Four motor-driver chips on a rover's circuit board share one cooler. The body is sealed, so only still air moves past it.

- Chips: each 4.4 x 9.7 mm and 1.2 mm high, in a row at 13 mm pitch. Each has a soft thermal pad on top, 5 x 10 x 1 mm.
- Current: 3 A through each chip all the time, 5 A for short efforts.
- Fixing: two M3 x 8 screws come up through the 1.6 mm board and 2 mm spacers, 31 mm to each side of the row's middle and on its centre line.
- Room: 36 mm to each side of the middle along the row, 15 mm to each side across it, and 24 mm above the board.
- 500 a year.

Still air calls for surface rather than bulk, and a finned profile has it as it comes. I saw 70 mm lengths of 6063-T6 profile, drill and tap two holes from the base, and tumble off the burrs.

The 2 mm spacers set the gap. Chip and pad together are 2.2 mm high, so each pad is squeezed by 0.2 mm and the screws can't crush a chip.

The base is 22 mm wide and 4 mm thick, to spread heat along the row and to hold the thread: 8 - 1.6 - 2 leaves 4.4 mm of screw, which fills it. Four fins, 1.4 mm thick, rise 10 mm above the base. The middle 6 mm has no fin, so the screw tips come out freely.

A third fin between the two on each side of the middle would bring the fins' sides to 12 x 10 x 70 = 8,400 mm², but eight of the twelve would face gaps of only 3.3 - 1.4 = 1.9 mm, where still air hardly moves. That would leave 4 x 10 x 70 = 2,800 mm² that cools well. With two fins on each side, the gap between them is 6.6 - 1.4 = 5.2 mm, and air reaches all of their 8 x 10 x 70 = 5,600 mm². Whether that keeps the chips cool in a closed body is to be tested at 3 A.

The part in OpenSCAD (millimetres):

```openscad
// Heat sink: x runs along the row of chips, and z = 0 is the base's underside, 2 mm above the board.

$fn = 96;

M3 = 3;
SINK_L = 70;
SINK_W = 22;
SINK_H = 14;
SINK_BASE = 4;
FIN_T = 1.4;
FIN_AT = [3.7, 10.3];  // 5.2 mm between the two, so that still air can rise there
SINK_SCREW_X = 31;
FILLET = 0.5;
eps = 0.1;

module sink_outline() {
    // the base reaches below y = 0, where its rounded corners are cut off
    translate([-SINK_W / 2, -2 * FILLET])
        square([SINK_W, SINK_BASE + 2 * FILLET]);
    for (s = [1, -1], y = FIN_AT)
        translate([s * y - FIN_T / 2, 0])
            square([FIN_T, SINK_H]);
}

module sink_section() {
    difference() {
        // rounds the fins' tips and their roots alike
        offset(r = FILLET) offset(r = -2 * FILLET) offset(delta = FILLET)
            sink_outline();
        translate([-SINK_W / 2 - 1, -2 * FILLET - 1])
            square([SINK_W + 2, 2 * FILLET + 1]);
    }
}

difference() {
    rotate([90, 0, 90])
        linear_extrude(height = SINK_L, center = true)
            sink_section();
    for (s = [1, -1])
        translate([s * SINK_SCREW_X, 0, -eps])
            cylinder(h = SINK_BASE + 2 * eps, r = M3 / 2);
}
```
